In a toy's wheel gearbox, the middle shaft needs a double gear that reduces 3.4:1 and then drives the next stage at 3.8:1. All teeth are module 0.5, 20°. Distances are from the case wall, in mm.

It turns freely on a fixed 2 mm steel pin. It is driven by a 10-tooth pinion (shift +0.35), 11 away, which spans 3.5 to 7.0. That pinion's own 28-tooth wheel, 14.65 across, spans 0.5 to 3.5. It drives a 38-tooth gear (shift -0.35), 12 away on the other side, which spans 0.5 to 3.5 and has a hub 5.35 across that runs on to 7.25. A boss on the lid faces the gear at 7.15.

Both mating gears are PA6, and each can shift 0.15 toward the lid. Torque here is at most 15 N mm, at about 660 rpm, with light grease. Two per toy: 120,000 a year.

Ratios and centres settle the teeth: 34 for the driven wheel (11 mm x 2 / 0.5 = 44, less 10) and 10 for the pinion. The pinion is shifted by +0.35 against undercut, the wheel by -0.35, so the centre distances stay standard.

Acetal is chosen because it runs well against PA6; two gears of the same plastic would wear faster. Moulding makes both rows of teeth at once.

The 34-tooth wheel is 3 mm wide and lies from 3.8 to 6.8 mm, 0.3 mm clear of the 28-tooth wheel and the 38-tooth gear, both of which it overlaps. End play can just use this up: 0.15 mm here and 0.15 mm in either of those. Spur teeth give no end thrust, so the greased faces would then only brush. Its tips pass the output hub by 0.5 mm. The pinion fills the space down to the case wall. At 15 N mm its teeth carry 6 N, about 13 MPa over 3 mm.

The bore is 2.12 mm. A 5 mm hub, 0.2 mm high, takes the thrust on the lid's boss, and total end play is 0.3 mm.

CAD program (build123d, mm):

```python
"""Second gear, about the y axis. The case wall's face is at y = -8; the brief's distances run from there toward -y."""

import math
from build123d import *

MODULE, SHIFT, BACKLASH = 0.5, 0.35, 0.08
STAGES = [(9, 28), (10, 34), (10, 38)]  # from the motor: 40.2 to 1; gears and their centres are precision moulded, to 0.03
MOTOR_Y = -6.5
CASE_WALL = 1.5
MESH_B = (-14.8, -11.8)
GEAR_HUB_D = 5
GEAR_PIN = (2, 12)


def tan(degrees):
    return math.tan(math.radians(degrees))


def polar(centre, radius, degrees):
    return centre[0] + radius * math.cos(math.radians(degrees)), centre[1] + radius * math.sin(math.radians(degrees))


def xz(point, y=0.0):
    return Vector(point[0], y, point[1])


def polygon(points):
    return Face(Wire.make_polygon(points))


def turned(at, profile):
    """A round feature about an axis along y at (x, z), from a profile of (radius, y)."""
    face = polygon([Vector(at[0], y, at[1] - r) for r, y in profile])
    return Solid.revolve(face, 360, Axis(xz(at), (0, 1, 0)))


def post(at, d, y0, y1, draft=0.6):
    """A round post of diameter d at y0, which widens toward y1 by its draft."""
    return turned(at, [(0, y0), (d / 2, y0), (d / 2 + abs(y1 - y0) * tan(draft), y1), (0, y1)])


def socket(at, d, mouth, depth, floor=None, draft=0):
    """A hole with a lead-in, which opens by its draft; depth is signed. With a floor it runs on, narrower, to core out its boss."""
    r, way, rim = d / 2, math.copysign(1, depth), d / 2 + abs(depth) * tan(draft)
    rest = [(0, mouth + depth)] if floor is None else [(r - 0.3, mouth + depth), (r - 0.3 - abs(floor - mouth - depth) * tan(0.6), floor), (0, floor)]
    return turned(at, [(0, mouth - way * 0.1), (rim + 0.35, mouth - way * 0.1), (rim, mouth + way * 0.3), (r, mouth + depth), *rest])


def spur(count, shift, y0, y1):
    """Involute teeth of 20 degrees about the y axis, with a tooth toward +x."""
    pitch = MODULE * count / 2
    base, tip, root = pitch * math.cos(math.radians(20)), pitch + MODULE * (min(1 + shift, 1.25)), pitch - MODULE * (1.25 - shift)
    involute = lambda r: math.tan(a := math.acos(min(base / r, 1))) - a
    half = lambda r: math.degrees((MODULE * (math.pi / 2 + 2 * shift * tan(20)) - BACKLASH / 2) / (2 * pitch) + involute(pitch) - involute(r))
    low, edges = max(base, root), []
    for k in range(count):
        at = lambda r, side, tooth=k: xz(polar((0, 0), r, 360 * tooth / count + side * half(r)), y0)
        for side in (-1, 1):
            edges.append(Edge.make_three_point_arc(*(at(r, side) for r in (low, (low + tip) / 2, tip))))
            edges += [Edge.make_line(at(root, side), at(low, side))] if low > root else []
        edges += [Edge.make_line(at(tip, -1), at(tip, 1)), Edge.make_line(at(root, 1), at(root, -1, k + 1))]
    return Solid.extrude(Face(Wire(edges)), (0, y1 - y0, 0))


CHAMBER_Y = MOTOR_Y - CASE_WALL

with BuildPart() as gear:
    add(spur(STAGES[1][1], -SHIFT, *MESH_B))
    add(spur(STAGES[2][0], SHIFT, MESH_B[1], CHAMBER_Y - 0.15))
    add(post((0, 0), GEAR_HUB_D, MESH_B[0] - 0.2, MESH_B[0], 0))
    add(socket((0, 0), GEAR_PIN[0] + 0.12, MESH_B[0] - 0.2, 9), mode=Mode.SUBTRACT)

result = gear.part
```
